This beam carries one of two conveyor chains that rise between the rollers of a table and bring in boxes.

Lengths are from the centre of the chain's first sprocket:
- The second sprocket is at 1,980 mm. With the chain on, each fills a radius of 57 mm. The first can be set 7 mm either way to tighten the chain.
- Flat lifting bars support the beam at 280 and 1,480 mm and are welded to it.
- A plastic chain guide, 26 mm wide, is screwed on top with four M5 screws, at 120, 700, 1,280 and 1,860 mm. Bars and guide are 50 mm apart in height.
- The rollers leave a gap of 34 mm.
- Plates for the sprockets are welded to the beam's sides at its ends.

Boxes put up to 600 N on it, spread along its length. The drive at the second sprocket weighs about 15 kg, shared with a twin beam. It rises 25 mm with each row. Sixty a year.

The beam must be narrow, deep and flat-sided, which describes a rectangular tube on edge. I choose 50 × 20 × 3 mm S235. It fills the height between bars and guide, and leaves 7 mm to the rollers on each side.

It is sawn to 1,850 mm, so each end stops 65 mm from a sprocket's centre and clears the chain by 8 mm. With the first sprocket set fully toward the beam, 1 mm is left there.

Between the bars, 1,200 mm apart, 600 N spread along the beam bends it about 0.4 mm. The hardest place is over the second bar. There half the drive, 75 N at 500 mm, and the boxes on the overhang give about 69 N m. On some 4,000 mm³ that is 17 MPa.

M5 screws would find too little thread in a 3 mm wall, so the top has four countersunk holes for rivet nuts that lie flush under the guide. Sawing and a drilling jig are all it needs before welding.

The model, in build123d:

```python
"""Strand beam. x runs along it from its middle, which is 990 mm from the first sprocket's centre; z is up."""

from build123d import *

Z = Vector(0, 0, 1)
RIVET_NUT = {5: 7, 6: 9, 8: 11, 10: 13}
NUT_HEAD = 1.5
ROW_X_ENDS = (1420, 3400)
STRAND = (20, 50)
STRAND_CLEAR = 65
STRAND_L = ROW_X_ENDS[1] - ROW_X_ENDS[0] - 2 * STRAND_CLEAR
GUIDE_SCREWS = [(x, 0, 0) for x in (-870, -290, 290, 870)]


def facing(at, way, across=None):
    """A place at a point, with its z along way."""
    return Plane(origin=at, z_dir=way, x_dir=across).location


def nut_seats(points, way, d, wall):
    """For countersunk rivet nuts."""
    with Locations(*[facing(p, way) for p in points]):
        CounterSinkHole(RIVET_NUT[d] / 2, RIVET_NUT[d] / 2 + NUT_HEAD, wall, 90)


def shifted(points, x=0, y=0, z=0):
    return [Vector(p) + Vector(x, y, z) for p in points]


def hollow(w, h, wall, plane=Plane.XY):
    """Cold-formed hollow section, EN 10219."""
    with BuildSketch(plane) as section:
        RectangleRounded(w, h, 2 * wall)
        RectangleRounded(w - 2 * wall, h - 2 * wall, wall, mode=Mode.SUBTRACT)
    return section.sketch


with BuildPart() as part:
    extrude(hollow(*STRAND, 3, Plane.YZ), STRAND_L / 2, both=True)
    nut_seats(shifted(GUIDE_SCREWS, z=STRAND[1] / 2), Z, 5, 3)

result = part.part
```
